Fingers must not reach the drum of a pen dispenser, so its front needs a fixed cover. It also anchors the handle's return spring.

Datum: the drum's axis. "Along" follows the handle at rest, 56 degrees above level; "across" is square to it, positive toward the hopper.
- Drum and pen sweep a radius of 39. The cheeks beside them are rounded to 54, which the cover should match.
- The handle's arms start 60 either side of the middle and swing 70 degrees down.
- The housing has a ledge at 13.5 across, from 44 to 52 along, with a groove from 46 to 48.2 along and 5.2 deep. You may glue there.
- The spring's leg, 1.8 wire, lies 11 below the centre line, reaches 49 along, and presses away from the hopper with up to 8.5 N.
- Pens of 18 come out under the cover. The tray's lip is 37.5 below the axis; leave 30 above it.

Outdoors, light rain. 20 a year.

The cover is a curved shell with a hook and a ledge, so I print it in PA12 powder, on end. No mould is worth it for 20 a year.

The shell lies between radii 51 and 54. It is flush with the cheeks and well clear of the pen's 39. It is 108 long, which leaves 6 to each handle arm. It ends 61 degrees below the handle's rest line, 5 below level, so about 33 stays open above the tray's lip for a pen and fingers.

The upper edge is thickened to a pad that sits on the housing's ledge. A tongue 2 thick and 5 long enters the groove and is glued, so the joint doesn't rely on a butt face.

Inside runs a lip 2.5 thick, its face 11.9 below the centre line, where the spring's wire touches. It reaches in to 43 along. If only 10 mm of its length carried the 8.5 N, it would see about 5 MPa.

The shell alone would guard the drum only from in front. Fingers could go in through the 33 opening and up behind the shell, where the drum's edge passes the lip with about 10 to spare and can trap a fingertip. So a web 2.5 thick runs along its whole lower edge, reaching in to 14 from the axis. That leaves 6 to the drum's hub, too narrow for a finger, and 2 to the spring's coil. The web may lie inside the radius of 39, since the drum's edge stops 25 degrees above it when the handle is right down, and the pens come out below it. The spring's leg crosses the web's inner edge 36.5 from the middle (z = -36.5 in the model), so the web has a notch there, 4 wide and 3 deep. A hand can still get past the web or in beside the handle's arms, so the tray also needs a sign: hands out until the handle is up.

The model, in CadQuery:

```python
"""Pen cover."""

import math
import cadquery as cq

CHEEK_R = 54
HANDLE_REST = 56
HANDLE_HALF = 13.5
COVER_HALF = 54
TORSION_WIRE = 1.8
TORSION_R = 11
TORSION_X = -36.5  # the spring's leg, from the middle of the cover


def polar(r, angle, centre=(0, 0)):
    return centre[0] + r * math.cos(math.radians(angle)), centre[1] + r * math.sin(math.radians(angle))


def prism(*points):
    """A polygon over the full length of the cover."""
    return cq.Workplane("XY", origin=(0, 0, -COVER_HALF)).polyline(points).close().extrude(2 * COVER_HALF)


foot = TORSION_R + TORSION_WIRE / 2
edge = -HANDLE_REST - 5
web = polar(14, edge), polar(52, edge)  # from near the axis into the shell

cover = (
    cq.Workplane("XY", origin=(0, 0, -COVER_HALF))
    .circle(CHEEK_R)
    .circle(CHEEK_R - 3)
    .extrude(2 * COVER_HALF)
    .union(prism((43, -foot), (52, -foot), (52, -foot - 2.5), (43, -foot - 2.5)))  # the spring's leg bears here
    .intersect(prism((0, 0), polar(70, edge), (70, 0), (70, HANDLE_HALF), (0, HANDLE_HALF)))
    .union(prism((44, HANDLE_HALF), (44, 11), (51.5, 9), (51.5, HANDLE_HALF), (48.1, HANDLE_HALF), (48.1, 18.5), (46.1, 18.5), (46.1, HANDLE_HALF)))
    .union(prism(*web, *(polar(2.5, edge + 90, corner) for corner in web[::-1])))  # keeps fingers from going up behind the shell
)

# notch in the web, where the spring's leg passes
notch = cq.Workplane("XY", origin=(0, 0, TORSION_X - 2)).circle(14 + 3).extrude(4)

result = cover.cut(notch)
```
